- Holds the five tines of a carton gripper between its two hanging arms.
- Datum: the bar's middle; X along the tines, which point toward -X, Y across, Z up.
- Tines: 16 mm hardened shafts at Y 0, ±60 and ±120, with their axes at Z -16. Their roots are ground to 15.54 mm over 30 mm.
- Arms: 42 mm wide plates, inner faces at Y ±146, each fixed by two M6 screws from outside.
- Nothing may hang more than 25 mm below the carton, whose underside is at Z -8.
- Load: a 30 kg carton centred 262 mm ahead and a pad's 590 N at 229 mm.
- The fork is carried on every move, so weight counts.
- 200 a year.

The load tries to roll the bar: 294 x 0.262 + 590 x 0.229 = 212 N m, half at each end. Screws alone would let it slip, so two 8 mm dowels at each end take it. I set them 40 mm apart, which gives 106 / 0.04 = 2.65 kN each, or 28 MPa on the 12 mm of aluminium round them. The M6 screws sit between them.

That spacing asks for a bar 60 mm high. Its underside is at Z -30, 22 mm below the carton, with most of the height above the tines where there is room.

The bar is 30 mm thick, as long as the tines' ground roots, which are pressed into reamed 15.5 mm holes. Flat bar in 6061-T6 gives this section with no milling of the outside: saw it to 292 mm, hole it in a jig and anodise it. The end holes stop at 12 mm, because the outer tines' holes are close behind.

CAD program (CadQuery, mm):

```python
"""Fork bar."""

from math import radians, tan
import cadquery as cq


def grid(us, vs):
    return [(u, v) for u in us for v in vs]


def both(size, middle=0):
    return (middle - size, middle + size)


PITCH = {3: 0.5, 4: 0.7, 5: 0.8, 6: 1, 8: 1.25, 10: 1.5, 12: 1.75, 16: 2, 20: 2.5}
TAP_DRILL = {3: 2.5, 4: 3.3, 5: 4.2, 6: 5, 8: 6.8, 10: 8.5, 12: 10.2, 16: 14, 20: 17.5}
TIGHT = -0.02
FORK_ARM_Y = 152
FORK_ARM_T = 12
FORK_BAR_W = 30
FORK_BAR_H = 60
BAR_SCREWS, BAR_DOWELS = both(7.5), both(20)  # at each end; the dowels take the tines' moment
FORK_BAR_L = 2 * FORK_ARM_Y - FORK_ARM_T
TINE_Y = (-120, -60, 0, 60, 120)
TINE_Z = -16
TINE_HOLE = 15.5


def point_of(d):
    return d / 2 / tan(radians(59))


def cut_section(d, depth, drill, deep):
    """Half the section of a round feature, from its mouth down."""
    r, core = d / 2, drill / 2
    return [(0, 1), (r, 1), (r, -depth), (core, -depth), (core, -deep), (0, -deep - point_of(drill))]


def end_holes(section, heights):
    """What a hole takes away at these heights, in both ends of the bar."""
    hole = cq.Workplane("XY").polyline(section).close().revolve(360, (0, 0, 0), (0, 1, 0))
    holes = cq.Workplane("XY")
    for z in heights:
        holes = holes.add(hole.translate((0, FORK_BAR_L / 2, z)))
    return holes.combine().mirror("XZ", union=True)


tapped = cut_section(6, 12, TAP_DRILL[6], 12 + 3 * PITCH[6])
reamed = cut_section(8 + TIGHT, 12, round(8 + TIGHT - 0.2, 1), 12 + 0.5)

tine_holes = (
    cq.Workplane("YZ")
    .pushPoints(grid(TINE_Y, [TINE_Z]))
    .circle(TINE_HOLE / 2)
    .extrude(FORK_BAR_W / 2 + 1, both=True)
)

result = (
    cq.Workplane("XY")
    .box(FORK_BAR_W, FORK_BAR_L, FORK_BAR_H)
    .cut(tine_holes)
    .cut(end_holes(tapped, BAR_SCREWS))
    .cut(end_holes(reamed, BAR_DOWELS))
)
```
